The speed controller of a drone's motor is a round board that lies in the housing under the motor. This part closes the housing from below, carries the board and takes away its heat. The datum is the housing's axis; the arm lies toward -x. It rises 5° toward the housing, so that side of the housing is the lower.

- Housing: 88 mm across, with an 81 mm opening and four M3 threads on a 77 mm circle, at 45° to the arm, in bosses that stand into the opening.
- Board: 78 mm, notched at 6 mm radius round those bosses, with screw holes at x = ±16, y = ±26 for M2.5.
- Its hot parts lie over x = 0 to 26, y = ±20. A soft gap pad, 2.5 mm thick, works best squeezed to 2.
- A lamp, 20 x 32 mm, hangs below at x = -37. It has M2.5 screws at y = ±9, and its lead passes at x = -31.
- Rotor wash, rain, up to 50 °C. Condensed water must drain.
- 720 a year.

Heat decides the material. A plastic lid would trap it, so the cover is 6061, milled from both sides: an 84 mm disc, 3.5 mm thick.

Four posts on the inner face stand 2 mm high and are tapped M2.5. They set the board's height, and with it the pad's squeeze, without any shim. At 6 W/mK, 2 mm of pad over 26 x 40 mm costs only 0.32 K for each watt.

Outside, six slots, 4.2 mm wide and 2 mm deep at 6 mm pitch with the middle one left out, form fins in the wash. They leave 1.5 mm of floor, and they run out at the edge away from the arm, so air passes along them. That edge is the higher one, but the slots open downward, so water drips out. They stop at x = -28, just under the lamp's edge, because it needs a flat seat. Its lead has a 3.4 mm hole, and a 1.5 mm hole beside the lamp drains the room above.

The model, in OpenSCAD:

```openscad
// Pod cover. Its origin is the middle of its top.

$fn = 96;

CLEAR_3 = 3.4;  // clearance hole
COVER_SCREWS = [4, 77, 45];  // count, diameter, start angle
COVER_D = 84;
COVER_T = 3.5;
FIN_H = 2;
FIN_SLOT = 4.2;
FIN_PITCH = 6;
PAD_T = 2;  // the gap pad is squeezed from 2.5 to PAD_T
ESC_HOLES = [for (x = [-16, 16], y = [-26, 26]) [x, y]];
COVER_WEEP = [-33, 20];  // on the low side of the controller's room
COVER_WEEP_D = 1.5;
LAMP_LEAD = [-31, 0];
LAMP_SCREWS = [[-37, -9], [-37, 9]];
eps = 0.01;

function ring_of(count, diameter, start = 0) =
    [for (k = [0 : count - 1])
        let (a = start + 360 * k / count)
        diameter / 2 * [cos(a), sin(a)]];

module holes(points, d) {
    for (p = points)
        translate([p[0], p[1], -COVER_T - eps])
            cylinder(d = d, h = COVER_T + PAD_T + 2 * eps);
}

module rounded(x0, x1, y0, y1, r) {
    offset(r = r)
        offset(delta = -r)
            translate([x0, y0])
                square([x1 - x0, y1 - y0]);
}

module fin_slots() {
    for (i = [-3 : 3])
        if (i != 0)
            translate([0, i * FIN_PITCH])
                rounded(-28, 50, -FIN_SLOT / 2, FIN_SLOT / 2, 2.05);
}

difference() {
    union() {
        translate([0, 0, -COVER_T])
            cylinder(d = COVER_D, h = COVER_T, $fn = 288);
        for (p = ESC_HOLES)
            translate([p[0], p[1], -1])
                cylinder(d = 6, h = PAD_T + 1);
    }

    translate([0, 0, -COVER_T - eps])
        linear_extrude(height = FIN_H + eps)
            fin_slots();

    holes(concat(ring_of(COVER_SCREWS[0], COVER_SCREWS[1], COVER_SCREWS[2]), [LAMP_LEAD]), CLEAR_3);
    holes([COVER_WEEP], COVER_WEEP_D);
    holes(concat(ESC_HOLES, LAMP_SCREWS), 2.5);
}
```
